Grippers bolt to this part at the end of a robot's wrist. Datum: the front face of the rotating hub behind it, z toward the tool.

- Gripper pattern: four M3 threads on a 20 mm circle round a 5 mm H7 pilot hole.
- The hub is 31.4 mm across, with a central recess 16 mm in diameter.
- Four M3 screws come through the hub from behind on a 23 mm circle, turned 45° from the gripper's threads. Their tips reach z = 5.3 and must not touch the gripper.
- In the recess, the head of a bearing-retaining screw ends at z = −2.6. A 2.5 mm hexagon key must reach it from the front, and it must not be able to work its way out.
- The gripper and its load weigh 1.1 kg.
- The tool face may stand up to 8 mm in front of the hub.
- 500 a year.

The gripper must run true to the hub, so the part is turned with spigot and pilot bore in one chucking. The spigot is 15.94 mm across and 2 mm long, and centres in the hub's recess. Its end stops 0.6 mm from the retaining screw's head, so that screw can't back out any further. The 5 mm pilot bore goes right through and lets the key reach it.

The disc is 6 mm thick and 31.4 mm across, flush with the hub. That thickness holds the hub screws' full 5.3 mm of thread and keeps their tips 0.7 mm below the tool face. The two sets of four M3 threads are 45° apart, which leaves over 5 mm between holes.

It is 6061-T6, light at the far end of the arm. Gripper screws may enter no more than 6 mm, or they would meet the hub.

CAD program (CadQuery, mm):

```python
"""Tool flange. The hub's front face, z = 0 in the brief, lies at z = HUB_END = 38.2 here; the tool is on +z."""

import math
import cadquery as cq

FLANGE_L = 44.2


def polar(r, angle, about=(0, 0)):
    return about[0] + r * math.cos(math.radians(angle)), about[1] + r * math.sin(math.radians(angle))


def ring_of(r, count, start=0, about=(0, 0)):
    return [polar(r, start + k * 360 / count, about) for k in range(count)]


LEAD_IN = 0.3
GEAR_SCREW_R = 11.5
GEAR_SCREWS = ring_of(GEAR_SCREW_R, 4, 45)
HUB_RECESS = 16
SPIGOT_PLAY = 0.06
HUB_D = 31.4
FLANGE_T = 6
FLANGE_SPIGOT = 2
FLANGE_BORE = 5
HUB_END = FLANGE_L - FLANGE_T
TOOL_HOLES = ring_of(10, 4)  # tool face: four M3 on a 20 circle round a 5 H7 pilot, sizes

spigot = (
    cq.Workplane("XY", origin=(0, 0, HUB_END))
    .circle((HUB_RECESS - SPIGOT_PLAY) / 2)
    .circle(FLANGE_BORE / 2)
    .extrude(-FLANGE_SPIGOT)
    .faces("<Z")
    .edges(cq.selectors.RadiusNthSelector(-1))
    .chamfer(LEAD_IN)
)

flange = (
    cq.Workplane("XY", origin=(0, 0, HUB_END))
    .circle(HUB_D / 2)
    .circle(FLANGE_BORE / 2)
    .extrude(FLANGE_T)
    .faces(">Z")
    .edges()
    .chamfer(LEAD_IN)
    .union(spigot)
    .faces(">Z")
    .workplane(origin=(0, 0, FLANGE_L))
    .pushPoints(GEAR_SCREWS + TOOL_HOLES)
    .hole(3)
)

result = flange
```
